A robot's head pans endlessly round a fixed hollow spindle, with a slip ring deep below. The ring's rotor has to turn with the head, or the cables above it would wind up.

Datum: pan axis, top of the head's floor.
- Rotor: 9 mm across, with one lug 2.8 wide that reaches 6.6 mm from the axis, between 48 and 43 below datum.
- Spindle: bore 14, top 15 above datum.
- A fixed worm wheel on the spindle reaches 26.7 mm from the axis and 20 above datum. The part turns round it.
- The head's floor has two M3 threads at x = ±4, y = 40.
- Three 2.5 mm cables come up from the rotor and need an anchor.
- Torque: about 0.1 N·m. 60 a year, indoors, behind seals.

The part has to reach over a fixed wheel and down a narrow bore to 49 mm below the floor's top, with almost no load: 0.1 N·m at the lug is under 20 N. That suits one piece of PA12, printed from powder. In metal it would be a tube joined to a bent bracket.

The tube is 13.2 mm outside, 0.4 mm clear of the spindle all round. Its 10.8 mm bore passes over the rotor and holds the three cables. At its mouth a slot 3.4 mm wide and 8 high takes the lug with 0.3 mm of play each side, so small errors of alignment do not load the slip ring.

Above, an arm 16 mm wide and 3 thick crosses 1.5 mm over the wheel. Its leg comes down 29 mm from the axis, 2.3 mm outside the wheel, and ends in a foot with two screws. A small slot in the arm takes a cable tie, and the bore's upper edge is chamfered for the cables.

The part in build123d (millimetres):

```python
"""Slip ring driver. Stands on the head's floor and reaches down the fixed spindle; its slot takes the rotor's lug, and the leads turn with it.
The pan axis is x = y = 0. Heights are from the ground under the robot, so the brief's datum, the top of the head's floor, is at z = 654."""

import math
from build123d import *

CLEAR = {3: 3.4, 4: 4.5, 5: 5.5, 6: 6.6}
DRILL_POINT = 118
LEAD_IN = 0.5
PEDESTAL_Z = 582
NECK_ROOM = (60, 16)
SLIP_STUB, SLIP_LUG = 14, (2.8, 5)  # the rotor's length, and its driving lug
DRIVE_TUBE, DRIVE_ARM, DRIVE_LEG, DRIVE_SCREWS = (10.8, 13.2), (16, 3), (29, 47), [(-4, 40), (4, 40)]  # turns the slip ring with the head
FLOOR_TOP = 654
WHEEL_W = 8
WORM_RISE = 16
PAN_WORM_Z = FLOOR_TOP + WORM_RISE
FOOT = (Align.CENTER, Align.CENTER, Align.MIN)
CUT = Mode.SUBTRACT


def corners(points):
    """For each corner of a closed outline: where it begins, its arc's middle if it is rounded, and where it ends."""
    out = []
    for before, (x, y, *size), after in zip(points[-1:] + points[:-1], points, points[1:] + points[:1]):
        p = Vector(x, y)
        if not size or not size[0]:
            out.append((p, None, p))
            continue
        a, b = (Vector(*before[:2]) - p).normalized(), (Vector(*after[:2]) - p).normalized()
        half, r = math.radians(a.get_angle(b)) / 2, size[0]
        back = r / math.tan(half) if r > 0 else -r
        out.append((p + a * back, p + (a + b).normalized() * (r / math.sin(half) - r) if r > 0 else None, p + b * back))
    return out


def outline(points, plane=Plane.XY):
    """A sketch through points (x, y); a third number rounds that corner or, if negative, chamfers it."""
    turns = corners(list(points))
    with BuildSketch(plane) as sketch:
        with BuildLine():
            for (a, middle, b), (onward, _, _) in zip(turns, turns[1:] + turns[:1]):
                if middle is not None:
                    ThreePointArc(a, middle, b)
                elif (a - b).length > 1e-6:
                    Line(a, b)
                if (b - onward).length > 1e-6:
                    Line(b, onward)
        make_face()
    return sketch.sketch


def half_section(points):
    return outline(points, Plane.XZ)


def on_top(points, z):
    return [Pos(x, y, z) for x, y in points]


class Bore(BasePartObject):
    """A round hole down from each location, in steps of (diameter, depth), with a lead-in; it ends flat or in the drill's point."""

    def __init__(self, *steps, lead=LEAD_IN, point=False):
        side, top = [(0, 0)], 0
        for d, depth in steps:
            side += [(d / 2 + lead, 0), (d / 2, -lead)] if lead and not top else [(d / 2, -top)]
            side, top = side + [(d / 2, -depth)], depth
        tip = top + point * steps[-1][0] / 2 / math.tan(math.radians(DRILL_POINT / 2))
        rim = Wire.make_polygon([(r, 0, z) for r, z in side + [(0, -tip)]])
        super().__init__(Solid.revolve(Face(rim), 360, Axis.Z), mode=CUT)


def clearance(size, depth):
    Bore((CLEAR[size], depth), lead=0)


SLIP_Z = PEDESTAL_Z + NECK_ROOM[1]

(bore, outside), (width, t), (leg, toe) = DRIVE_TUBE, DRIVE_ARM, DRIVE_LEG
arm, mouth = PAN_WORM_Z + WHEEL_W / 2 + 1.5, SLIP_Z + SLIP_STUB - SLIP_LUG[1] - 2
side = [(0, arm), (leg, arm), (leg, FLOOR_TOP), (toe, FLOOR_TOP), (toe, FLOOR_TOP + t), (leg + t, FLOOR_TOP + t, 2), (leg + t, arm + t, 3), (0, arm + t)]
with BuildPart() as driver:
    extrude(outline(side, Plane.YZ), amount=width / 2, both=True)
    revolve(half_section([(0, mouth), (outside / 2, mouth, -0.3), (outside / 2, arm), (width / 2, arm), (width / 2, arm + t), (0, arm + t)]), Axis.Z)
    with Locations((0, 0, arm + t)):
        Bore((bore, arm + t - mouth), lead=1)
    with Locations((0, 0, mouth)):
        Box(outside, SLIP_LUG[0] + 0.6, SLIP_LUG[1] + 3, align=(Align.MIN, Align.CENTER, Align.MIN), mode=CUT)
    with Locations((0, width / 2 + 2, arm)):  # for the tie that holds the leads
        Box(4, 2, t, align=FOOT, mode=CUT)
    with Locations(on_top(DRIVE_SCREWS, FLOOR_TOP + t)):
        clearance(3, t)

result = driver.part
```
